Task: join a mower's cutter disc to its motor's shaft. Heights are measured upward from the disc's top face.

- Shaft: 10 mm, passing right through and ending 3 mm below the face. It has a flat 4 mm from its axis, 8 mm long, centred at height 4.5.
- Disc: four M5 screws come up from below on a 24 mm circle, at 45° to the flat's direction.
- A cover on the disc surrounds the hub with a 40 mm opening.
- Above, the motor's seal housing begins at height 13. Screw heads round it, outside radius 15, come down to 12.1.
- 2,800 rpm; 0.8 N m at peak, either way.
- The disc must run true, and come off without the hub.
- Wet clippings. Quantity: 3,000 a year.

At 2,800 rpm the disc's seat has to stand square to the bore. Both are therefore cut in one chucking, from aluminium bar, which is light and does not rust.

A flange 36 mm across gives the disc a broad seat and leaves 2 mm to the cover. It is 9 mm thick, which gives the four M5 threads their length. Above it the hub narrows to 18 mm and ends at height 12. The step leaves 3 mm to the screw heads; at full width they would all but touch. The narrow neck still lengthens the bore to 12 mm.

One M5 set screw at height 4.5 presses on the shaft's flat and carries the torque: 0.8 / 0.004 = 200 N at the flat. It enters midway between two of the disc's threads and so misses them.

The part in build123d (millimetres):

```python
"""Cutter hub. The disc's top face lies at z = 55, and the shaft's flat faces +x."""

import math
from build123d import *

def rect(x0, x1, y0, y1, r=0):
    x0, x1 = sorted((x0, x1))
    return [(x0, y0, r), (x1, y0, r), (x1, y1, r), (x0, y1, r)]


def polar(r, angle):
    return r * math.cos(math.radians(angle)), r * math.sin(math.radians(angle))


def ring_of(r, count, start=0):
    return [polar(r, start + 360 * k / count) for k in range(count)]


CUP_Z = 72
CUTTER_SHAFT_D = 10
HUB_SCREWS = ring_of(12, 4, 45)
CUTTER_HUB_Z = 55
ALONG_X = Location(Plane.YZ)  # a sketch's x, y, z lie along y, z, x
ALONG_Y = Location(Plane.XZ)  # a sketch's x, y, z lie along x, z, -y
CUT = Mode.SUBTRACT


def outline(corners, inset=0, z=0):
    """A closed line through the corners, each rounded to its radius, moved in by inset."""
    points = [Vector(c[0], c[1], z) for c in corners]
    hand = math.copysign(1, sum(p.cross(q).Z for p, q in zip(points, points[1:] + points[:1])))
    bends = []
    for k, p in enumerate(points):
        a, b = (p - points[k - 1]).normalized(), (points[(k + 1) % len(points)] - p).normalized()
        turn = math.atan2(a.cross(b).Z, a.dot(b))
        corner = p + Vector(-a.Y - b.Y, a.X + b.X) * (hand * inset / (1 + a.dot(b)))
        r = corners[k][2] if len(corners[k]) > 2 else 0
        reach = r and max(r - inset * math.copysign(1, turn * hand), 0.4) * math.tan(abs(turn) / 2)
        bends.append((corner - a * reach, a, corner + b * reach))
    edges = []
    for (start, way, end), following in zip(bends, bends[1:] + bends[:1]):
        if (end - start).length > 1e-6:
            edges.append(Edge.make_tangent_arc(start, way, end))
        edges.append(Edge.make_line(end, following[0]))
    return Wire(edges)


def post(x, y, d, z0, z1, draft=0):
    """A round boss or core pin, d across at z0, that narrows by the draft toward z1."""
    base, h = Plane((x, y, z0), x_dir=(1, 0, 0), z_dir=(0, 0, z1 - z0)), abs(z1 - z0)
    return Solid.make_cone(d / 2, d / 2 - h * math.tan(math.radians(draft)), h, base) if draft else Solid.make_cylinder(d / 2, h, base)


def section(corners, inset=0):
    """A half section (radius, z) to revolve about Z."""
    face = Face(outline(corners, inset))
    return ALONG_Y * (face if min(c[0] for c in corners) >= 0 else (face & Face(outline(rect(0, 900, -900, 900)))).face())


SEAL_Z = CUP_Z - 4
HUB_TOP = SEAL_Z - 1
HUB_SET = CUTTER_HUB_Z + 4.5
CUTTER_HUB_PROFILE = [(CUTTER_SHAFT_D / 2, CUTTER_HUB_Z), (17.6, CUTTER_HUB_Z), (18, CUTTER_HUB_Z + 0.4), (18, CUTTER_HUB_Z + 9), (9, CUTTER_HUB_Z + 9),
    (9, HUB_TOP - 0.4), (8.6, HUB_TOP), (CUTTER_SHAFT_D / 2, HUB_TOP)]

with BuildPart() as hub:
    revolve(section(CUTTER_HUB_PROFILE), Axis.Z)
    with Locations(*[(x, y, CUTTER_HUB_Z + 9) for x, y in HUB_SCREWS]):
        Hole(2.5, 9)  # M5
    add(ALONG_X * post(0, HUB_SET, 5, 0, 19), mode=CUT)

result = hub.part
```
